Between its two power-supply bays a server needs a rear wall that lets out cooling air, frames the ports and locates three expansion cards. Datum: x from the server's middle, y back from the wall's inner face, z from the underside. The floor's top is at z = 0.91, with holes at x = ±40 and ±120, y = 7. The bays' faces are at x = ±141.29, with holes at y = 9, z = 9 and 34.5. Ports stand on a board at z = 6: two network jacks at x = -111 and -87 (16 × 14 mm), two USB ports at x = -21 and 3 (14.5 × 7 mm). Card faces 66 × 14 mm are centred at x = -94.75, -8.75 and 75.25, z = 31; their 0.86 mm screw tabs, 18.42 mm high, pass through at x = -55.9, 30.1 and 36.4. Card brackets of 0.91 mm sheet lie between the wall's top and the lid and hook in from above, 52 mm wide, at x = -91.5, -5.5 and 72, y = 12.5 to 13.5. Each screw tab comes down with them, already screwed to a tab of its bracket; from the screw tab's middle the nut reaches 4.1 mm towards the card's face and the screw head 2.8 mm the other way, and the tab goes back to y = 10.4. The lid is at z = 42.09. Output: 20,000 a year.

Most of this wall is holes, and their places are given; what remains is to keep it stiff and open. I punch and fold it from 0.91 mm galvanised steel in a progressive die.

The foot turns back 13 mm along the floor and takes four rivets. The top turns back 24 mm under the lid, stiffens the edge and has three slots, 52.6 mm wide, for the brackets' hooks. At each screw tab it is notched 9.2 mm wide, to let the tab down with its nut and screw; the notches at x = 30.1 and 36.4 run together into one of 17.2 mm. Two tabs at each end turn back against the supply bays and are riveted there, so the wall also ties the bays together.

Jacks and USB ports get about 0.5 mm of clearance. Each card has a window of 66.5 × 14.8 mm and a 2 mm slot for its screw tab.

Everything left over is vented with 4.9 mm squares at a pitch of 5.9 mm, which opens 69% of the patterned area. A square is left out where it would come within 1 mm of another opening. That leaves 116, or 28 cm², besides the air through the cards.

The part in CadQuery (millimetres):

```python
"""Rear wall."""

import cadquery as cq

WIDTH = 438
HEIGHT = 43
T = 0.91
MID, RIM = HEIGHT / 2, HEIGHT - T
RIVET_HOLE = 3.1
CARD_T = 1.57
BOARD_T = 2
BOARD_Z = 4
TOP = BOARD_Z + BOARD_T
RISERS = ((-138.5, 1), (-52.5, 1), (119, -1))
HOOK = (47, 52, 13)
RISER_X = 10
CARD_Z = 31
SLOT_SEAT = 3.4
EDGE_X = RISER_X + CARD_T + SLOT_SEAT
CARD_BRACKET = (79.2, 18.42, 0.86)
CARD_TAB = 67.2
SEAT_X, CARD_WINDOW, WINDOW_X = EDGE_X + CARD_TAB, (66.5, 14.8), 43.75
REAR_RIVETS, REAR_TABS, REAR_VENT, REAR_PITCH = (-120, -40, 40, 120), (9, 34.5), 4.9, 5.9
PORTS = ((-111, 16.5, 14.6), (-87, 16.5, 14.6), (-21, 15, 7.5), (3, 15, 7.5))  # x, width, height
PSU_X = 179.2
BAY_HALF = 37
BAY_SIDE = PSU_X - BAY_HALF - T

(hook_x, hook_w, hook_y), z, edge = HOOK, RIM - 1.5 * T, BAY_SIDE - 3
top = z + T / 2
openings = [(x, TOP + h / 2 - 0.2, w, h) for x, w, h in PORTS]
for x, s in RISERS:  # a card's window, and the slot that its tab drops into
    openings += [
        (x + s * WINDOW_X, CARD_Z, *CARD_WINDOW),
        (x + s * (SEAT_X + CARD_BRACKET[2] / 2), CARD_Z, 2, CARD_BRACKET[1] + 1),
    ]
vents = [
    ((i + 0.5) * REAR_PITCH, (j - 2.5) * REAR_PITCH + MID - T / 2)
    for i in range(-23, 23)
    for j in range(6)
]
vents = [
    (u, v)
    for u, v in vents
    if all(
        max(abs(u - x) - w / 2, abs(v - height) - h / 2) > REAR_VENT / 2 + 1
        for x, height, w, h in openings
    )
]

# bent sheet with a flange at the bottom and at the top
wall = (
    cq.Workplane("YZ")
    .moveTo(13, T)
    .lineTo(2 * T, T)
    .tangentArcPoint((0, 3 * T), relative=False)
    .lineTo(0, top - 2 * T)
    .tangentArcPoint((2 * T, top), relative=False)
    .lineTo(24, top)
    .lineTo(24, top - T)
    .lineTo(2 * T, top - T)
    .tangentArcPoint((T, top - 2 * T), relative=False)
    .lineTo(T, 3 * T)
    .tangentArcPoint((2 * T, 2 * T), relative=False)
    .lineTo(13, 2 * T)
    .close()
    .extrude(edge, both=True)
)
wall = wall.union(
    cq.Workplane(origin=(0, 0, REAR_TABS[0] + 5))
    .box(2 * BAY_SIDE - 0.4, T, REAR_TABS[1] - REAR_TABS[0] - 10, centered=(True, False, False))
)
wall = wall.cut(
    cq.Workplane("XY").pushPoints([(x, 7) for x in REAR_RIVETS]).circle(RIVET_HOLE / 2).extrude(3)
)

for height in REAR_TABS:  # riveted to the supply bays
    tab = (
        cq.Workplane("XY", origin=(0, 0, height - 7.5 / 2))
        .moveTo(edge - 0.5, 0)
        .lineTo(BAY_SIDE - 2 * T, 0)
        .tangentArcPoint((BAY_SIDE, 2 * T), relative=False)
        .lineTo(BAY_SIDE, 14)
        .lineTo(BAY_SIDE - T, 14)
        .lineTo(BAY_SIDE - T, 2 * T)
        .tangentArcPoint((BAY_SIDE - 2 * T, T), relative=False)
        .lineTo(edge - 0.5, T)
        .close()
        .extrude(7.5)
    )
    wall = wall.union(tab).union(tab.mirror("YZ"))
wall = wall.cut(
    cq.Workplane("YZ")
    .pushPoints([(9, height) for height in REAR_TABS])
    .circle(RIVET_HOLE / 2)
    .extrude(WIDTH, both=True)
)

for x, s in RISERS:
    wall = wall.cut(
        cq.Workplane(origin=(x + s * hook_x, hook_y - 0.4, z)).box(hook_w + 0.6, 2.4, 2)
    )
    wall = wall.cut(
        cq.Workplane(origin=(x + s * (SEAT_X - 0.4), -1, z - 1.6))
        .box(9.2, hook_y - 0.6, HEIGHT - z + 1.6, centered=(True, False, False))
    )

for x, height, w, h in openings:
    wall = wall.cut(cq.Workplane("XZ").center(x, height).rect(w, h).extrude(-T))
wall = wall.cut(
    cq.Workplane("XZ").pushPoints(vents).rect(REAR_VENT, REAR_VENT).extrude(-T)
)

result = wall
```
